The battery of our mobile robot sticks out of the front of its cabinet, and wants a cover that one person can take off to slide the battery out.

Datum: the cabinet's front panel, the floor plate's top and the machine's centre line. The battery stands 54 mm in front of the panel, 440 wide and 302 high on its feet, which stand behind the panel; its underside is 14 above the floor plate. The opening behind it is 500 wide and 341 high. Two upright pins, 6 mm thick and 6 high, stand on the floor plate, 41 in front of the panel and 250 to each side. A small catch on the panel will hold the cover down at the top middle.

The cabinet is 608 wide, and the cover should line up with its sides. Keep within 80 in front of the panel and below 375, where a door begins. It has to lift off the pins under that door. Knocks from door frames are likely. 60 a year.

Sixty large, shallow covers a year don't pay for an injection mould, so I form 3 mm ABS sheet over a simple male tool. That wants draft and generous corners: the walls lean in 3 mm over their 64 mm depth, and the outer corners are about R45. The edge round the front face is rounded R3 on the tool, the sheet's own thickness, which makes R6 outside: over a sharp edge the sheet would thin, just where door frames knock it.

The shell is 608 wide, 361 high and 67 deep, which leaves 10 mm in front of the battery. Its top slopes down 44 mm toward the front. The catch can bear on that slope and hold the cover both down and back, and the battery still has about 20 mm above its front edge.

Two 6.5 mm holes in the bottom drop over the pins, so no screw is needed there. Lifted 6.5 mm, the cover clears them and still passes under the door. The open edge is trimmed 0.3 short of the panel, so that it doesn't rub the paint.

The model, in build123d:

```python
"""Battery cover.

x runs across from the machine's centre line, y is up and z stands off the front panel. The floor plate's top lies at y = 349.
"""

import math
from collections import namedtuple
from build123d import *

X, Y, Z = Vector(1, 0, 0), Vector(0, 1, 0), Vector(0, 0, 1)
NEAR, FAR = SIDES = (-1, 1)
CUT = Mode.SUBTRACT
FORMED_T = 3
SHUT_GAP = 0.3
Rail = namedtuple("Rail", "w h waist pitch bolt head sink bolt_l top gap block_w block_l steel_l along across")
RAIL_20 = Rail(20, 17.5, 14.6, 60, 5, 9.5, 8.5, 16, 30, 4.6, 44, 77.5, 50.5, 36, 32)
TILT_Z = 292
TILT_T = 12
TILT_TOP = TILT_Z + TILT_T
SLIDE_Z = TILT_TOP + RAIL_20.top
SLIDE_T = 15
MAST_FOOT = SLIDE_Z + SLIDE_T
BULGE_PINS = (-372, 250)
CABINET_X = -331
CABINET_Y = 304
CABINET_R = 45
BULGE_X = -398
BULGE_Z = MAST_FOOT
BULGE_TOP = 710
BULGE_BROW = 666
DRAFT = 3


def outline(points):
    """A face through (u, v) corners; a third number rounds the corner, or chamfers it if negative."""
    points = [p for k, p in enumerate(points) if p[:2] != points[k - 1][:2]]
    corners, runs = [Vector(p[0], p[1]) for p in points], []
    for k, (p, here) in enumerate(zip(points, corners)):
        back, on = (corners[k - 1] - here).normalized(), (corners[(k + 1) % len(points)] - here).normalized()
        r, half = (p[2] if len(p) > 2 else 0), math.radians(back.get_angle(on)) / 2
        leg = r / math.tan(half) if r > 0 else -r
        crown = [here + (back + on).normalized() * (r / math.sin(half) - r)] if r > 0 else []
        runs.append([here + back * leg, *crown, here + on * leg] if r else [here])
    edges = []
    for run, following in zip(runs, runs[1:] + runs[:1]):
        if len(run) > 1:
            edges.append(Edge.make_three_point_arc(*run) if len(run) == 3 else Edge.make_line(*run))
        if (following[0] - run[-1]).length > 1e-6:
            edges.append(Edge.make_line(run[-1], following[0]))
    return Face(Wire(edges))


def rect(u0, u1, v0, v1, r=0):
    return outline([(u0, v0, r), (u1, v0, r), (u1, v1, r), (u0, v1, r)])


def centred(w, h, r=0, u=0, v=0):
    return rect(u - w / 2, u + w / 2, v - h / 2, v + h / 2, r)


def disc(d, u=0, v=0):
    return Face(Wire.make_circle(d / 2, Plane((u, v, 0))))


def pad(sketch, axis, start, end, mode=Mode.ADD):
    """Extrudes faces along X (drawn in y, z), Y (drawn in x, z) or Z (drawn in x, y)."""
    plane = Plane.YZ if axis == X else Plane.XZ if axis == Y else Plane.XY
    plane = Plane(axis * min(start, end), plane.x_dir, plane.z_dir)
    extrude([plane * face for face in (sketch if isinstance(sketch, list) else [sketch])], abs(end - start), dir=axis, mode=mode)


def room(sections, plane=Plane.XY):
    """The core of a thermoformed cover's tool, with sharp edges: a ruled loft through (height, face) sections."""
    return Solid.make_loft([(plane.offset(z) * face).outer_wire() for z, face in sections], ruled=True)


def formed(core):
    """The sheet that lies over the tool. The tool is the core swelled by the sheet's thickness, which rounds its edges, so that the sheet doesn't thin there."""
    add(core.offset_3d(None, 2 * FORMED_T))
    add(core.offset_3d(None, FORMED_T), mode=CUT)


def either(size, about=0):
    return about - size, about + size


def bulge_room():
    """z stands off the front panel, v is the height. This core lies two thicknesses inside the cover's outer face."""
    depth, inset = CABINET_X - BULGE_X - FORMED_T, 2 * FORMED_T / math.cos(math.atan2(BULGE_TOP - BULGE_BROW, CABINET_X - BULGE_X))
    section = lambda z: rect(*either(CABINET_Y - 2 * FORMED_T - DRAFT * z / depth), BULGE_Z + 2 * FORMED_T + DRAFT * z / depth,
        BULGE_TOP - inset - (BULGE_TOP - BULGE_BROW) * z / (depth + FORMED_T), CABINET_R - 2 * FORMED_T)
    return room([(z, section(z)) for z in (-10, depth - FORMED_T)])


with BuildPart() as bulge:
    formed(bulge_room())
    pad(centred(800, 2000), Z, -20, SHUT_GAP, CUT)
    pad([disc(6.5, s * BULGE_PINS[1], CABINET_X - BULGE_PINS[0]) for s in SIDES], Y, BULGE_Z, BULGE_Z + 10, CUT)

result = bulge.part
```
